- Closes the front of an underwater vehicle's dry battery hull; a flooded section bolts on ahead. Sea water, 3.0 MPa outside. 40 a year.
- Datum: centre of the wet face; x aft, (y starboard, z up), angles from y to z, mm.
- Hull: ⌀230, mouth at x 65, bore 206 H8, opened to 208 for 11.5; six radial M5 at x 73, every 60° from 30°.
- Fairing: inside radius 111.2; eight radial M4 at x -6, at 5°, 45°, 135°, 175° and opposite.
- Wet face, M5: frames (±78, ±26), trim plates (±46, -76), anode (0, 62).
- Wet face, M10 x 1: (-62, 51), (38, 58). Connector ⌀14: (-45, -16); its M3 (-45 ±3.5, -29).
- Rim, x 31: transponder ⌀56, M16 x 1.5, top; sounder ⌀34, bottom.
- Rim, x 26: vent ⌀30, port; key switch ⌀26, starboard; charge socket ⌀26, 315°.
- All but the transponder: M12 x 1.5. Switch, socket and sounder are 8 high and sit flush.
- Dry face: 5 W diode, M3, (30, -20).
- Spigot's bore: carries the saddle of the inner tray, radius 91.95, x 84 to 96.

The part is a pressure wall and a mounting ring in one. I turn it from 6061-T6 billet, so that plate, seal spigot and fairing seat run true, then mill the fittings' seats.

The plate is 16 mm thick over a 92 mm radius. Simply supported, its centre sees 1.24 x 3.0 x (92/16)² = 123 MPa, against about 276 at yield. Holes can double that locally, so it is pressure-tested. M5 threads in the plate stop at 10.5 mm and stay blind. The metal also carries off the diode's heat.

Behind the plate the wall is 23 mm thick. Under a flush seat at radius 107 that leaves 15 mm of thread.

The 32 mm spigot has two grooves for 3.5 mm O-rings, squeezed 20%. Its root is 2 mm larger in diameter and holds the screw threads. The hull's wider mouth thus carries its screw holes past the O-rings without touching them. Two pry slots part the joint. A 14 mm lip ahead takes the fairing's screws.

The model, in build123d:

```python
"""Forward bulkhead. x counts from the vehicle's nose tip: the wet face, the brief's datum, is at x 447."""

from dataclasses import dataclass
from math import copysign, cos, radians, sin, tan
from build123d import *

PITCH = {2: 0.4, 3: 0.5, 4: 0.7, 5: 0.8, 6: 1, 8: 1.25}  # ISO 261 coarse threads


def polar(r, angle):
    return r * cos(radians(angle)), r * sin(radians(angle))


def facing(origin, out, x_dir=(1, 0, 0)):
    """A place whose z axis points along out."""
    return Plane(origin, x_dir, out).location


def radial(x, clock, r):
    return facing((x, *polar(r, clock)), (0, *polar(1, clock)))


def axial(x, y, z, way):
    return facing((x, y, z), (way, 0, 0), (0, 1, 0))


def lifted(places, height):
    return [place * Pos(0, 0, height) for place in places]


def grid(xs, ys):
    return [(x, y) for x in xs for y in ys]


def both(v):
    return -v, v


@dataclass
class Holes:
    """Like holes. Each place lies in a mouth and looks out of it; depth is that of the full diameter or the thread."""
    places: list
    d: float
    depth: float
    pitch: float = 0
    through: bool = False
    steps: tuple = ()  # counterbores: (diameter, depth), the widest first
    lead_in: float = 0  # chamfer for an O-ring, on the second step or else at the mouth
    reamed: bool = False

    @property
    def core(self):
        return round(self.d - self.pitch, 2)

    @property
    def drilled(self):
        return self.depth + (0 if self.through else 1.6 * self.pitch)


def tapped(places, d, depth, **more):
    return Holes(places, d, depth, PITCH[d], **more)


HULL_R = 115
NOSE_END = 275
FAIRING_END = 447
BULKHEAD_END = 512
MID_SEAM = 735
HULL_END = 1265
SEAL_R, SPIGOT_R, SPIGOT_BORE_R, SPIGOT = 103, 102.96, 92, 32  # 206 H8/f7 joints
MOUTH_STEP = 1  # a hull's mouth is wider at its screw holes, so that the O-rings pass them untouched
GROOVE_W, GROOVE_R = 4.8, 100.2  # for O-rings 200 x 3.5
PLATE = 16  # pressure bulkheads
SEAT_R = 111
TAIL_FACE = 1280
LIP_FRONT = 433
FORWARD_GROOVES = (529, 537)
SIX_CLOCKS = range(30, 360, 60)
PRY_CLOCKS, PRY_L, PRY_W, PRY_DEPTH = (75, 255), 18, 6, 5  # two blades turned in these slots part a joint


def grooves(middles, r=SPIGOT_R, floor=GROOVE_R, width=GROOVE_W):
    return [p for x in middles for p in ((x - width / 2, r), (x - width / 2, floor), (x + width / 2, floor), (x + width / 2, r))]


def pry_slots(x, r):
    return [radial(x, clock, r) for clock in PRY_CLOCKS]


def stepped_spigot(x, screw_x, way):
    return [(x, SPIGOT_R + MOUTH_STEP), (screw_x + way * 3, SPIGOT_R + MOUTH_STEP), (screw_x + way * 4, SPIGOT_R)]


TRIM_SCREWS = grid(both(46), (-76,))
FRAME_BOLT_Y = 78
FRAME_BOLT_Z = 26
FRAME_BOLTS = grid(both(FRAME_BOLT_Y), both(FRAME_BOLT_Z))
FAIRING_SCREW_X, FAIRING_SCREW_CLOCKS = 441, (5, 45, 135, 175)
TRUNK_AT = (-62, 51)
DEPTH_AT = (38, 58)
ANODE_AT = (0, 62)
DIODE_AT = (30, -20)
WHIP_Y = 45
WHIP_Z = -16
SHANK_D = 14
CONNECTOR_D = 18
CONNECTOR_LUG = 13
BASE_SCREWS = grid((CONNECTOR_LUG,), both(3.5))
STUB_X = 478
STUB_D = 56
STUB_SEAT = 111
VENT_X, VENT_D, VENT_SEAT, FLUSH_SEAT, SWITCH_D, SOUNDER_D = 473, 30, 113, 107, 26, 34
CHARGE_CLOCK = 315
HULL_SCREW_X = 520
LINK_L = 46
LINK_W = 11
LINK_SEAT = 113
FORWARD_BULKHEAD = ([(LIP_FRONT, SEAT_R), (FAIRING_END, SEAT_R), (FAIRING_END, HULL_R), (BULKHEAD_END, HULL_R), *stepped_spigot(BULKHEAD_END, HULL_SCREW_X, 1),
                     *grooves(FORWARD_GROOVES), (BULKHEAD_END + SPIGOT - 1.5, SPIGOT_R), (BULKHEAD_END + SPIGOT, SPIGOT_R - 0.7)],
                    [(LIP_FRONT, SEAL_R), (FAIRING_END, SEAL_R, 2), (FAIRING_END, 0), (FAIRING_END + PLATE, 0), (FAIRING_END + PLATE, SPIGOT_BORE_R, 2),
                     (BULKHEAD_END + SPIGOT - 1, SPIGOT_BORE_R), (BULKHEAD_END + SPIGOT, SPIGOT_BORE_R + 1)])
WHIP_SEATS = [facing((x, way * WHIP_Y, WHIP_Z), (way, 0, 0), (0, 0, -1)) for x, way in ((FAIRING_END, -1), (TAIL_FACE, 1))]


def penetrations(x, way, *spots):
    """M10 x 1 seats for penetrators."""
    return Holes([axial(x, *at, way) for at in spots], 10, PLATE + 0.5, 1, True)


def connector_holes(seats, depth, screws, thread_depth, lead_in=0.8):
    """The bore for a connector's shank, and the blind threads for the screws in its lug."""
    return [Holes(seats, SHANK_D, depth, through=True, lead_in=lead_in, reamed=True), tapped([p * Pos(*at) for p in seats for at in screws], 3, thread_depth)]


HULL_SCREWS = [radial(HULL_SCREW_X, c, HULL_R) for c in SIX_CLOCKS]
FAIRING_SCREWS = [radial(FAIRING_SCREW_X, c + half, HULL_R) for half in (0, 180) for c in FAIRING_SCREW_CLOCKS]
DIODE = axial(FAIRING_END + PLATE, *DIODE_AT, 1)
FORWARD_BULKHEAD_HOLES = [tapped(lifted(HULL_SCREWS, SPIGOT_R + MOUTH_STEP - HULL_R), 5, 7.3),
                          tapped(lifted(FAIRING_SCREWS, SEAT_R - HULL_R), 4, 8.5, through=True),
                          tapped([axial(FAIRING_END, *at, -1) for at in (*FRAME_BOLTS, ANODE_AT, *TRIM_SCREWS)], 5, 10.5),
                          penetrations(FAIRING_END, -1, TRUNK_AT, DEPTH_AT), *connector_holes(WHIP_SEATS[:1], PLATE + 0.5, BASE_SCREWS, 6),
                          tapped([DIODE], 3, 6.5),
                          Holes([radial(STUB_X, 90, HULL_R)], 16, 24, 1.5, True, ((STUB_D + 1, HULL_R - STUB_SEAT),)),
                          Holes([radial(VENT_X, 180, HULL_R)], 12, 24, 1.5, True, ((VENT_D + 1, HULL_R - VENT_SEAT),)),
                          Holes([radial(VENT_X, 0, HULL_R)], 12, 24, 1.5, True, ((SWITCH_D + 1, HULL_R - FLUSH_SEAT),)),
                          Holes([radial(STUB_X, 270, HULL_R)], 12, 24, 1.5, True, ((SOUNDER_D + 1, HULL_R - FLUSH_SEAT),)),
                          Holes([radial(VENT_X, CHARGE_CLOCK, HULL_R)], 12, 24, 1.5, True, ((SWITCH_D + 1, HULL_R - FLUSH_SEAT),))]
LINKS = [radial(MID_SEAM, c, LINK_SEAT) for c in SIX_CLOCKS]
NOSE_PRY, FORWARD_PRY, MID_PRY, AFT_PRY = (pry_slots(*at) for at in ((NOSE_END, SEAT_R), (BULKHEAD_END, HULL_R), (MID_SEAM, HULL_R), (HULL_END, SEAT_R)))


def trace(corners, closed=False):
    """The path through corners as (point, radius): radius 0 for a line to that point, positive for an arc that turns left."""
    path = []
    for k, corner in enumerate(corners):
        if len(corner) == 2 or not (closed or 0 < k < len(corners) - 1):
            path.append((corner[:2], 0))
            continue
        here = Vector(corner[:2])
        before, after = ((Vector(c[:2]) - here).normalized() for c in (corners[k - 1], corners[(k + 1) % len(corners)]))
        back = corner[2] / tan(radians(before.get_angle(after)) / 2)
        start, end = here + before * back, here + after * back
        path += [((start.X, start.Y), 0), ((end.X, end.Y), copysign(corner[2], after.cross(before).Z))]
    return path


def chain(path):
    edges = []
    for (a, _), (b, r) in zip(path, path[1:]):
        a, b = Vector(a), Vector(b)
        if r:
            rise = r - copysign((r * r - (b - a).length ** 2 / 4) ** 0.5, r)
            edges.append(Edge.make_three_point_arc(a, (a + b) / 2 + (b - a).normalized().cross(Vector(0, 0, rise)), b))
        elif (b - a).length > 1e-6:
            edges.append(Edge.make_line(a, b))
    return Wire(edges)


def outline(corners):
    path = trace(corners, closed=True)
    face = Face(chain([*path, path[0]]))
    return face if face.normal_at().Z > 0 else -face


def section(outside, inside=None):
    """The corners of a turned piece's half section."""
    return [*outside, *(inside or [(outside[0][0], 0), (outside[-1][0], 0)])[::-1]]


def turn(outside, inside=None, mode=Mode.ADD):
    """Revolves a profile (x, r) about x."""
    revolve(outline(section(outside, inside)), Axis.X, mode=mode)


def drill(*patterns):
    for holes in patterns:
        wall, top = [], 0.5
        for d, depth in holes.steps:
            wall, top = [*wall, (top, d / 2), (-depth, d / 2)], -depth
        if holes.d:
            wall += [(top, holes.d / 2), (-holes.depth, holes.d / 2)]
        if holes.lead_in:
            k = 2 * bool(holes.steps)
            z, r = wall[k]
            wall[k:k + 1] = [(z, r + holes.lead_in + max(z, 0)), (min(z, 0) - holes.lead_in, r)]
        if holes.d and not holes.through:
            wall += [(-holes.depth, holes.core / 2), (-holes.drilled, holes.core / 2), (-holes.drilled - 0.3 * holes.core, 0)]
        hole = Solid.revolve(Plane.ZX * outline(section(wall)), 360, Axis.Z)
        add([place * hole for place in holes.places], mode=Mode.SUBTRACT)


def connector_outline(room=0):
    """A connector's flange with its lug."""
    with BuildSketch() as shape:
        with Locations((CONNECTOR_D / 4, 0)):
            SlotOverall(1.5 * CONNECTOR_D + 2 * room, CONNECTOR_D + 2 * room)
    return shape.face()


profile = FORWARD_BULKHEAD
holes = FORWARD_BULKHEAD_HOLES
link_seats = False
pry = FORWARD_PRY
flats = ()

with BuildPart() as piece:
    turn(*profile)
    for seat in flats:
        extrude(seat * connector_outline(0.5), 2, mode=Mode.SUBTRACT)
    if pry:
        with BuildSketch(*pry):
            SlotOverall(PRY_L, PRY_W, rotation=90)
        extrude(amount=PRY_DEPTH, both=True, mode=Mode.SUBTRACT)
    if link_seats:
        with BuildSketch(*LINKS):
            SlotOverall(LINK_L + 1, LINK_W + 1)
        extrude(amount=5, mode=Mode.SUBTRACT)
    drill(*holes)

result = piece.part
```
